Behind the top tray of a hospital cart, a pump and hoses for hand sanitiser need a cover that comes off for service; two a year. Take heights from the floor, sideways sizes from the centre line (left positive) and depth rearward from the back of an upright panel that ends at height 1,002 in a lip 9.2 mm deep and 0.8 mm thick: a trough 45 mm deep runs from -155 to 155 with its top at 850, and a bottle box of that depth, open to the rear, fills -150 to -82 up to height 989, where the bottle's cap must stay free. M3 screws come through the panel at -68 and 142, height 989, and M3 threads sit in the trough's rear face at -90 and 130, height 838; a hand sensor on that face, from -150 to -120 and up to 849, must stay uncovered, and the rack's posts begin at 169 to each side.

Splashes and wiping call for few seams, so I fold the cover from a single 0.8 mm DC01 sheet and paint it. Its rear wall also closes the open side of the bottle box, which saves a door.

The wall laps 20 mm over the trough, so drips run down outside. At the sensor it steps up to height 851 and starts 3 mm beside it, which leaves the sensor free. Over the bottle box it stops at 989, level with the box, so a thumb can reach the cap and refill the bottle with the cover on.

The top folds forward at height 1,000 and ends in a 19 mm tab behind the upright panel. Weld nuts on this tab take the two upper screws, so nobody has to hold a nut inside. The left end folds in over the trough's end, 13 mm from the post. The lower holes are 4 mm for M3, because two folds lie between them and the upper screws, and their positions will scatter.

Without a flange, the right end would be open above the bottle box, 10 mm high and 44 mm deep, and sanitiser spilt in refilling would run in to the pump. So the top also folds down at -81, by 19 mm, which laps the box by 8 mm. On this flange I stick a strip of 2 mm closed-cell foam, 8 mm wide and 45 mm long, which is squeezed into the 1 mm gap to the box. The cover goes on 2 mm too far left and is then pushed to the right, so the foam isn't rubbed off.

At the left, a notch along the whole upper edge would leave a slot 2.3 mm wide between the top and the end. So the top runs out to 155.8, over an end that rises to height 999.1, and only the corners are notched. That seam and the corners are welded shut and dressed flush before painting.

To the right of the box, the trough's top is still open from -155 to -150, and splashes get in there. The cover doesn't reach that far, so I ask the trough's designer for a strip of 0.8 mm sheet, 5 mm wide and 45 mm long, laid on the trough's rim at height 850 and welded to it and to the box.

CAD program (build123d, mm):

```python
"""Pump cover. z is the height from the floor and y runs left from the centre line; x runs forward, with the back of the upright panel at x = -45.8."""

from itertools import combinations
from build123d import *

UP = (0, 0, 1)
DOWN = (0, 0, -1)
AHEAD = (1, 0, 0)
BACK = (-1, 0, 0)
SKIN = 0.8
BEND_R = 1
RELIEF = 2.4  # corner notch of a folded pan
WELD_NUT_HOLE, COVER_HOLE = 4.5, 4  # DIN 929 M3; a cover's holes are wider, as they lie across bends
POST_X = (-45, 455)
TRAY_Z = 505
TRAY_PITCH = 160
TRAY_H = 25
TOP_RIM = TRAY_Z + 2 * TRAY_PITCH + TRAY_H
BOX_X, BOX_Y, BOX_TOP = (-91, -28), (-150, -82), 989  # holds the sanitiser bottle
COVER_TOP = 1000
TROUGH_Y = 155
COVER_TOP_SCREWS = [(y, 989) for y in (-68, 142)]
COVER_LOW_SCREWS = [(y, 838) for y in (-90, 130)]
SENSOR_Y = -135


def folded(facets, thickness, radius=BEND_R):
    """A bent sheet from the flat facets of its outside, each with the way in which it thickens;
    radius is the inside radius of its folds."""
    faces = [(Face(Wire.make_polygon(points)), Vector(way) * thickness) for points, way in facets]
    near = lambda a, b: (a - b).length < 0.01
    folds = [(e.center() + into_a + into_b, e.center())  # middles of a fold's inner and outer edge
             for (a, into_a), (b, into_b) in combinations(faces, 2) for e in a.edges() if any(near(e.center(), k.center()) for k in b.edges())]
    with BuildPart() as sheet:
        for face, into in faces:
            add(Solid.extrude(face, into))
        for middles, r in zip(zip(*folds), (radius, radius + thickness)):
            fillet([e for e in sheet.edges() if any(near(e.center(), m) for m in middles)], r)
    return sheet.part


def at(point, way=UP, x_dir=None):
    return Plane(point, x_dir=x_dir, z_dir=way).location


def pierce(places, diameter, depth=8):
    """Round holes through the sheet that is being built, one at each place."""
    with Locations(*places):
        Cylinder(diameter / 2, depth, mode=Mode.SUBTRACT)


cover_screws = [at((POST_X[0], y, z), AHEAD) for y, z in COVER_TOP_SCREWS] + [at((BOX_X[0] - SKIN, y, z), BACK) for y, z in COVER_LOW_SCREWS]

back, front, left, right = BOX_X[0] - SKIN, POST_X[0] - SKIN, TROUGH_Y + SKIN, BOX_Y[1] + 1
top_end, step, low = left - RELIEF, SENSOR_Y + 18, TOP_RIM - 20
high, relief = COVER_TOP, COVER_TOP - RELIEF
top_start, rear, fore = right + RELIEF, back + RELIEF, front - RELIEF  # the top is notched at its four corners, which are welded shut
gap, hang = SKIN + 0.1, high - 19
wall = [(top_start, high), (top_start, relief), (right, relief), (right, BOX_TOP), (BOX_Y[0], BOX_TOP), (BOX_Y[0], TOP_RIM + 1), (step, TOP_RIM + 1), (step, low),
        (left, low), (left, relief), (top_end, relief), (top_end, high)]
top = [(x, y, high) for x, y in ((back, top_start), (back, top_end), (rear, top_end), (rear, left), (fore, left), (fore, top_end),
                                 (front, top_end), (front, top_start), (fore, top_start), (fore, right), (rear, right), (rear, top_start))]
tab = [(front, top_start, high), (front, top_end, high), (front, top_end, hang), (front, top_start, hang)]
end = [(back, left, low), (back, left, relief), (rear, left, relief), (rear, left, high - gap), (front, left, high - gap), (front, left, low)]
flange = [(rear, right, high), (rear, right, relief), (back + gap, right, relief), (back + gap, right, hang),
          (front, right, hang), (front, right, relief), (fore, right, relief), (fore, right, high)]  # laps the bottle box, with foam between
with BuildPart() as cover:
    add(folded([([(back, y, z) for y, z in wall], AHEAD), (top, DOWN), (tab, BACK), (end, (0, -1, 0)), (flange, (0, 1, 0))], SKIN))
    pierce(cover_screws[:2], WELD_NUT_HOLE)
    pierce(cover_screws[2:], COVER_HOLE)

result = cover.part
```
